Set the rotor's axial position in a small motor with a part on its 1.99 mm shaft, between core and front bush.

From the core's end face, the bush's inner face is 3.55 mm away. A loose PTFE washer, 5 across, 2.2 bore and 0.3 thick, runs between your part and the bush, and 0.15 of end play must remain. An insulating collar with a 4.3 bore stands on the core, 2.4 high, round the shaft.

Thrust is slight: when the player is held upside down, the rotor and a 20 g disc hang on it, about 0.3 N. The part turns with the shaft at 2,800 rpm and must not creep. The bush's oil will reach it. An automatic feeder places 2,000,000 a year.

The length follows from the gap: 3.55 − 0.3 − 0.15 = 3.1 mm. What remains is to hold it on the shaft cheaply and feed it without sorting.

A PA6 moulding does that. It stands the bush's oil, and it stretches over the shaft: the 1.95 mm bore grips by 0.04, so it turns with the shaft and leaves the rubbing to the washer.

At 4.2 mm across it enters the collar with 0.05 on each side and rests directly on the steel core. The thrust of 0.3 N on its end face is negligible.

Both ends carry the same 0.2 mm chamfers, inside and out. They lead it onto the shaft and into the collar, and because the ends match, the feeder can place it either way up.

The part in CadQuery (millimetres):

```python
"""Spacer. Bears on the core, inside the front insulator's collar, and carries the thrust washer; it goes on either way up."""

import cadquery as cq

CAN_H = 18
BOSS_H = 1.5
LIP_Z = CAN_H + BOSS_H
LEAD_IN = 0.2  # chamfer of the mouldings that go on the shaft
SHAFT_D = 1.99  # a 2 mm motor shaft, for pressed turntables and pinions; plain from end to end
NYLON_BORE = SHAFT_D - 0.04  # press fit on the shaft
END_PLAY = 0.15  # set once the can is closed, by pushing the front bearing down to a gauge
BEARING_L = 2
BEARING_SUNK = 0.3
FRONT_BEARING_Z = LIP_Z - BEARING_SUNK - BEARING_L
WASHER_T = 0.3
CORE_MID_Z = 10.9
LAMINATIONS, LAMINATION_T = 11, 0.5
CORE_L = LAMINATIONS * LAMINATION_T
CORE_Z = CORE_MID_Z - CORE_L / 2
FLANGE_D = 4.2
SPACER_L = FRONT_BEARING_Z - END_PLAY - WASHER_T - CORE_Z - CORE_L

spacer = (
    cq.Workplane("XY")
    .circle(FLANGE_D / 2)
    .circle(NYLON_BORE / 2)
    .extrude(SPACER_L)
    .edges("%CIRCLE")
    .chamfer(LEAD_IN)
)

result = spacer
```
